- Negative electrode across the front bath of one gel chamber; gel 80 mm wide.
- Datum: the two support faces, level with each other, midway between the fixings.
- Fixings at x ±54: at one end an M3 stem under a 6 mm hexagon, which also brings the current; at the other a 3 mm plastic peg under a cap. The cap sits 0.8 mm above its support.
- Buffer surface: 8.7 mm below the datum. The electrode must stay covered if the level drops a few millimetres.
- Room below the datum: 47 mm either side of the middle, 12 mm front to back.
- Current up to 0.7 A (100 W at 150 V), at the cathode's polarity only. Salt buffer, 40 °C, hydrogen bubbles.
- Quantity: 16,000 a year.

A cathode is not eaten away as an anode is, so stainless 316 does the work without platinum. One strip, 0.8 mm thick and 6 mm wide, is both electrode and conductor: stamped flat, then bent four times.

The two ends lie flat on the supports. Legs 43.5 mm from the middle drop between them, so the level run spans more than the 80 mm gel and stays inside the 47 mm room. Its top lies 16.7 mm below the supports, which puts it 8 mm under the buffer surface.

Both holes are 3.2 mm, for the M3 stem and the 3 mm peg, and leave 1.4 mm of metal on each side. The inside bend radius is 1.6 mm, twice the thickness. The holes start almost 7 mm from the bends, so bending does not pull them oval. The part is symmetrical and fits either way round.

The model, in FreeCAD:

```python
"""Cathode."""

import FreeCAD as App
import Part
from FreeCAD import Vector

STRIP_T, STRIP_W, STRIP_R, STRIP_DROP = 0.8, 6, 1.6, 17.5
STRIP_LEG, STRIP_HOLE, STRIP_END, HOLE_D = 43.5, 54, 57.5, 3.2


def bend_edges(shape, heights):
    """Edges across the strip at the given heights, without those at its ends."""
    return [
        e for e in shape.Edges
        if abs(e.CenterOfMass.y) < 1e-4
        and abs(e.CenterOfMass.x) < STRIP_END - 1
        and any(abs(e.CenterOfMass.z - z) < 1e-4 for z in heights)
    ]


def make_cathode():
    """Origin under the tabs, midway between their holes."""
    top, low = STRIP_T / 2, STRIP_T / 2 - STRIP_DROP
    t = STRIP_T / 2
    outline = [
        (-STRIP_END, top + t),
        (-STRIP_LEG + t, top + t),
        (-STRIP_LEG + t, low + t),
        (STRIP_LEG - t, low + t),
        (STRIP_LEG - t, top + t),
        (STRIP_END, top + t),
        (STRIP_END, top - t),
        (STRIP_LEG + t, top - t),
        (STRIP_LEG + t, low - t),
        (-STRIP_LEG - t, low - t),
        (-STRIP_LEG - t, top - t),
        (-STRIP_END, top - t),
    ]
    points = [Vector(x, -STRIP_W / 2, z) for x, z in outline]
    profile = Part.Face(Part.makePolygon(points + points[:1]))
    strip = profile.extrude(Vector(0, STRIP_W, 0))

    # Outside, then inside of the bends
    strip = strip.makeFillet(STRIP_R + STRIP_T, bend_edges(strip, (top + t, low - t)))
    strip = strip.makeFillet(STRIP_R, bend_edges(strip, (top - t, low + t)))

    holes = [
        Part.makeCylinder(HOLE_D / 2, 3 * STRIP_T, Vector(x, 0, -STRIP_T))
        for x in (-STRIP_HOLE, STRIP_HOLE)
    ]
    return strip.cut(holes)


result = make_cathode()
Part.show(result)
```
